- Holds a drone's two frame plates 35 mm apart along one flank, and takes two of the shell's screws.
- Datum: middle of the flank, halfway between the plates; x along the flank.
- Plates: M3 screws from above and below at x = 0, ±75 and ±145, on a line 3.5 mm inside the outer face.
- Shell: M4 screws through the outer face at x = ±75, at mid height.
- At x = 93 a USB socket, 14 mm wide and 10.5 mm high, stands on the lower plate and reaches out through the rail. Its underside clears whatever is up to 2.75 mm high.
- Load: at worst one arm's thrust, 137 N, as shear from end to end.
- The same piece serves both flanks: 300 a year.

The screws need material at five places and the socket needs a hole between two of them, so the rail is a ladder: five posts, with open bays between thin chords. It is milled from 7075 flat bar, 298 mm long and 7 mm thick.

The posts are 8 mm wide. M3 holes enter them 11 mm deep from each edge, which leaves 4.5 mm to the M4 holes that cross at mid height.

The chords are 2.5 mm high and so pass under the socket. They set the strength. If one rail took all 137 N, each chord would bend with 68.5 N x 33.5 mm, about 315 MPa on its 7 x 2.5 mm section. That suits 7075, which yields near 500 MPa, but not a soft alloy. Window corners of R5 suit the cutter and ease the joints.

CAD program (CadQuery, mm):

```python
"""Side rail."""

import cadquery as cq

PITCH = {2.5: 0.45, 3: 0.5, 4: 0.7, 5: 0.8}
TAP_DEPTH, PILOT_DEPTH = 9, 11  # blind M3 holes
GAP = 35
RAIL_T, RAIL_CHORD, RAIL_POST, WINDOW_R = 7, 2.5, 8, 5
SIDE_SCREW_X = 75
SIDE_POSTS = (-145, -SIDE_SCREW_X, 0, SIDE_SCREW_X, 145)


def tapped(body, xs, side, d=3, depth=TAP_DEPTH, pilot=PILOT_DEPTH):
    """The body with blind tapped holes at xs in its long edge on that side, with the pilot drill's run-out."""
    edge = cq.Workplane("XZ", origin=(0, side * GAP / 2, -RAIL_T / 2))
    for r, h in ((d / 2, depth), ((d - PITCH[d]) / 2, pilot)):
        body = body.cut(edge.pushPoints([(x, 0) for x in xs]).circle(r).extrude(side * h))
    return body


def rail(screw, posts, width):
    """A web between the plates, flat in xy with its outer face on z = 0. The shell's screws go in at x = +-screw; posts are the posts' places."""
    high = GAP / 2 - RAIL_CHORD
    web = (
        cq.Workplane("XY")
        .rect(2 * posts[-1] + RAIL_POST, GAP)
        .extrude(-RAIL_T)
    )
    for a, b in zip(posts, posts[1:]):
        window = (
            cq.Workplane("XY")
            .center((a + b) / 2, 0)
            .rect(b - a - width, 2 * high)
            .extrude(-RAIL_T)
            .edges("|Z")
            .fillet(WINDOW_R)
        )
        web = web.cut(window)
    screws = cq.Workplane("XY").pushPoints([(-screw, 0), (screw, 0)]).circle(2).extrude(-RAIL_T)
    return web.cut(screws)


web = rail(SIDE_SCREW_X, SIDE_POSTS, RAIL_POST)
for side in (-1, 1):
    web = tapped(web, SIDE_POSTS, side)

result = web
```
